The mast of a small model pump is two thin posts, which lean if a child pushes the top. This part stands between them and stiffens them. Heights are from the deck, on which it stands.

- The posts' inner faces are 18 mm apart. Each has three slots, 2.4 mm wide and 7.9 mm high, centred at heights 24, 54 and 84 mm; the posts are 2.5 mm thick.
- A push of 10 N sideways comes in at height 131 mm.
- A shelf's tongue, 10 mm wide and 2.5 mm thick, enters at the middle, height 97.75 mm. It is to be gripped, and can pull upward with 66 N.
- A beam rocks overhead and comes down to height 117.9 mm.
- No glue.
- One a kit, 20,000 kits a year.

A web between two posts makes a channel, which is far stiffer sideways than the posts alone. The slots call for a 2.5 mm sheet, so this is laser-cut plywood, 18 mm wide to touch both posts along almost its whole height.

Height is what I can choose. The higher it reaches, the shorter the free ends of the posts, so I take it to 115 mm and leave 2.9 mm under the beam. The top corners have 1.5 mm radii.

Three tabs a side, 8 mm long and 2.5 mm deep, fill the posts' slots with 0.1 mm of grip and have small lead-ins.

The shelf's tongue goes into a slot of 9.9 x 2.4 mm. That leaves 4 mm of wood on each side, 20 mm² in all, so the 66 N pull is about 3 MPa.

CAD program (CadQuery, mm):

```python
"""Cross piece, drawn flat: y is the height above the deck, and z runs through the sheet.

DECK_Z, BRACE_TOP and SHELF_Z are measured from the table under the base, 42 below the deck.
"""

import cadquery as cq

PLY = 2.5  # as gauged: each batch, 2.3 to 2.7 thick, is cut to its own figure, and a kit comes from one batch
GRIP = 0.1  # a slot is this much smaller than the tab that is pressed into it
SLOT_W = PLY - GRIP  # slots follow the sheet; the allowance for the laser's kerf doesn't
DECK_Z = 42
PIVOT_RINGS = 3  # spacers on each side of the beam, each one sheet thick; with the beam they set the posts' gap
PIVOT_PLAY = 0.5  # of the beam and its rings between the posts
POST_GAP = (2 * PIVOT_RINGS + 1) * PLY + PIVOT_PLAY
BRACE_TOP = 157
BRACE_TABS, BRACE_TAB, BRACE_TAB_PITCH, BRACE_TAB_MID = 3, 8, 30, 54  # a side, measured from the deck
SHELF_Z = 141  # its upper face
SHELF_TONGUE = 10
TOWER_CORNER = 1.5

# Each bar crosses the web and makes a tab on both sides, with a lead-in at its corners
tabs = (
    cq.Workplane("XY")
    .center(0, BRACE_TAB_MID)
    .rarray(1, BRACE_TAB_PITCH, 1, BRACE_TABS)
    .rect(POST_GAP + 2 * PLY, BRACE_TAB)
    .extrude(PLY)
    .edges("|Z")
    .chamfer(0.3)
)

shelf_slot = (
    cq.Workplane("XY")
    .center(0, SHELF_Z - PLY / 2 - DECK_Z)
    .rect(SHELF_TONGUE - GRIP, SLOT_W)
    .extrude(PLY)
)

web = (
    cq.Workplane("XY")
    .box(POST_GAP, BRACE_TOP - DECK_Z, PLY, centered=(True, False, False))
    .edges("|Z and >Y")
    .fillet(TOWER_CORNER)
    .union(tabs)
    .cut(shelf_slot)
)

result = web
```
